- Job: carry one driven wheel of a 550 kg robot, and pass the gearmotor's torque to it.
- All positions run outward along the axle from the gearmotor's front face.
- Gearmotor: pilot to 3 mm; 20 mm shaft to 40 mm, with a 6 mm key from 8 to 36 mm.
- Two ball bearings, 35 x 62 x 14, at 8 to 22 and 48 to 62 mm. Their housing ends at 62 mm.
- Wheel: seat at 76 mm with a 36 mm bore, 12 mm thick, and six M8 x 22 screws on a 56 mm circle. An 80 mm recess leads to the seat from 66 mm. The tread's middle is at 121 mm, its radius 101.5 mm.
- Loads: 2.6 kN upward, 1.2 kN sideways at the tread, 120 N m peak torque.
- Setting: dusty floors, thresholds.
- Quantity: 400 a year.

The wheel sits outside both bearings, so bending governs. At the outer bearing's middle it is 2.6 kN x 66 mm + 1.2 kN x 101.5 mm = 293 N m. A 35 mm shaft with a 20 mm bore has a section modulus of about 3,760 mm³, which gives 78 MPa before the keyway's notch effect. C45 carries that with room to spare. But where the outer bearing's seat meets the collar, bending is still 275 N m, or 73 MPa, reversed at every turn, and a sharp corner could start a crack. The corner therefore has a 0.6 mm radius, which the bearing's own 1 mm corner clears. The peak is then about 2.4 x 73 = 175 MPa, against some 250 MPa that C45 lasts in rotating bending.

The shaft is turned, then a 6 mm keyway is broached right through the bore. It leaves 4.7 mm of wall under the bearing seats.

A 42 mm collar bears on the outer bearing's inner ring, and a circlip groove at the other end holds the inner one. Side force thus passes into the bearings both ways. The 76 mm flange is 10 mm thick and threaded for the six M8 screws. A 35.9 mm spigot centres the wheel. Blackening protects the steel without building up on the bearing seats.

The model, in FreeCAD:

```python
"""Wheel shaft. z runs outward along the axle from the robot's middle; the gearmotor's front face lies on z = 196."""

from math import cos, radians, sin
import FreeCAD as App
import Part
from FreeCAD import Vector

WHEEL_IN = 262
HUB_IN = 196
HUB_OUT = 258
HUB_BEARING = (35, 62, 14)  # 6007
HUB_BEARING_AT = (204, 244)
WHEEL_SEAT = 272
WHEEL_PCD = 56
PRESS = 0.01
SEAT_CORNER = 0.6  # radius at the collar; the bearing's own corner is 1
Z = Vector(0, 0, 1)


def circle(pcd, n, start=0):
    return [(pcd / 2 * cos(radians(start + 360 * k / n)), pcd / 2 * sin(radians(start + 360 * k / n))) for k in range(n)]


def turned(profile):
    """Revolves a profile of (diameter, z) or (diameter, z, chamfer) about z."""
    points = []
    for k, (d, z, *c) in enumerate(profile):
        here = Vector(d / 2, 0, z)
        beside = [Vector(q[0] / 2, 0, q[1]) for q in (profile[k - 1], profile[(k + 1) % len(profile)])]
        points += [here + (q - here).normalize() * c[0] for q in beside] if any(c) else [here]
    face = Part.Face(Part.makePolygon(points + [points[0]]))
    return face.revolve(Vector(0, 0, 0), Z, 360)


d, clip = HUB_BEARING[0] + PRESS, HUB_BEARING_AT[0]
shaft = turned([(20, HUB_IN + 4, 0.5), (d, HUB_IN + 4, 0.5), (d, clip - 1.6), (33, clip - 1.6), (33, clip), (d, clip), (d, HUB_OUT), (42, HUB_OUT), (42, WHEEL_IN), (76, WHEEL_IN, 0.5),
                (76, WHEEL_SEAT, 0.5), (35.9, WHEEL_SEAT), (35.9, WHEEL_SEAT + 6, 1), (20, WHEEL_SEAT + 6, 0.5)])
corner = [e for e in shaft.Edges if isinstance(e.Curve, Part.Circle)
          and abs(e.Curve.Radius - d / 2) < 1e-4 and abs(e.Curve.Center.z - HUB_OUT) < 1e-4]
shaft = shaft.makeFillet(SEAT_CORNER, corner)
keyway = Part.makeBox(12.8, 6, WHEEL_SEAT + 6 - HUB_IN, Vector(0, -3, HUB_IN))  # keyway DIN 6885, 6 x 6
shaft = shaft.cut(keyway)
for x, y in circle(WHEEL_PCD, 6):
    shaft = shaft.cut(Part.makeCylinder(8 / 2, WHEEL_SEAT - WHEEL_IN, Vector(x, y, WHEEL_IN)))

result = shaft
Part.show(result)
```
